Hot air leaves an oven at two places, through its inner wall, a layer of fibre insulation and an outer casing. Each place needs a passage that keeps the air out of the fibre; that makes 800 a year. With the inner wall's rear face as zero, the casing plate lies from 29.5 to 31.5 mm and has a 55 mm port in line with a 50 mm hole in the wall. A shutter closes 0.3 mm beyond the casing. At 450 °C the stainless inner wall moves 2 mm towards the casing and up to 1 mm sideways, and nothing may then touch casing or shutter.

A passage fixed to both walls would be crushed by the 2 mm of growth, so this one is welded to the inner wall only and is free to grow into the casing's port. It is a piece of thin stainless tube, sawn square, of the same kind of steel as the wall it is welded to.

Its outside diameter is 52 mm. In the 55 mm port that leaves 1.5 mm a side, more than the 1 mm it moves sideways. The 1 mm wall gives a 50 mm bore, flush with the hole in the wall.

The length is 29 mm. Cold, the end stops 0.5 mm short of the casing's inner face; hot, with 0.2 mm of its own growth, it stands at 31.2 mm, inside the port and still 0.3 mm behind its outer face. The shutter can therefore close at any temperature.

The model, in build123d:

```python
"""Outlet sleeve. It lies along y, which runs from the inner wall to the casing; the inner wall's rear face, the brief's zero, is at y = 290.5."""

from build123d import *

RIGHT = (1, 0, 0)
FRONT = (0, -1, 0)
UP = (0, 0, 1)
ADD = Mode.ADD
SKIN, PAN = 1.5, 2  # steel sheet of panels and of load-bearing pans


def disc(u, v, d):
    return Face(Wire.make_circle(d / 2, Plane((u, v, 0))))


def unit(axis):
    return Vector(*(float(axis == a) for a in "xyz"))


def plane(axis, at=0):
    """Across x a sketch reads (y, z), across y (x, z), across z (x, y)."""
    return facing(unit(axis) * at, {"x": RIGHT, "y": FRONT, "z": UP}[axis])


def pad(axis, start, end, *sketches, mode=ADD):
    faces = [plane(axis, start).from_local_coords(face) for sketch in sketches for face in sketch.faces()]
    extrude(faces, end - start, dir=unit(axis), mode=mode)


def facing(at, way):
    """The plane at a point whose normal points that way."""
    return Plane(at, (0, 1, 0) if abs(way[0]) > 0.9 else (1, 0, 0), way)


WALL_Y = 30  # face of the front wall of the oven's cabinet
LINER_Y = (WALL_Y + SKIN, 289)
CASING_Y = 320
OUTLET_D = 52
CASING_BACK, LINER_BACK = CASING_Y + PAN, LINER_Y[1] + SKIN
GROWTH_ROOM = 2.5
SLEEVE_END = CASING_BACK - GROWTH_ROOM

with BuildPart() as part:
    pad("y", LINER_BACK, SLEEVE_END, disc(0, 0, OUTLET_D) - disc(0, 0, OUTLET_D - 2))

result = part.part
```
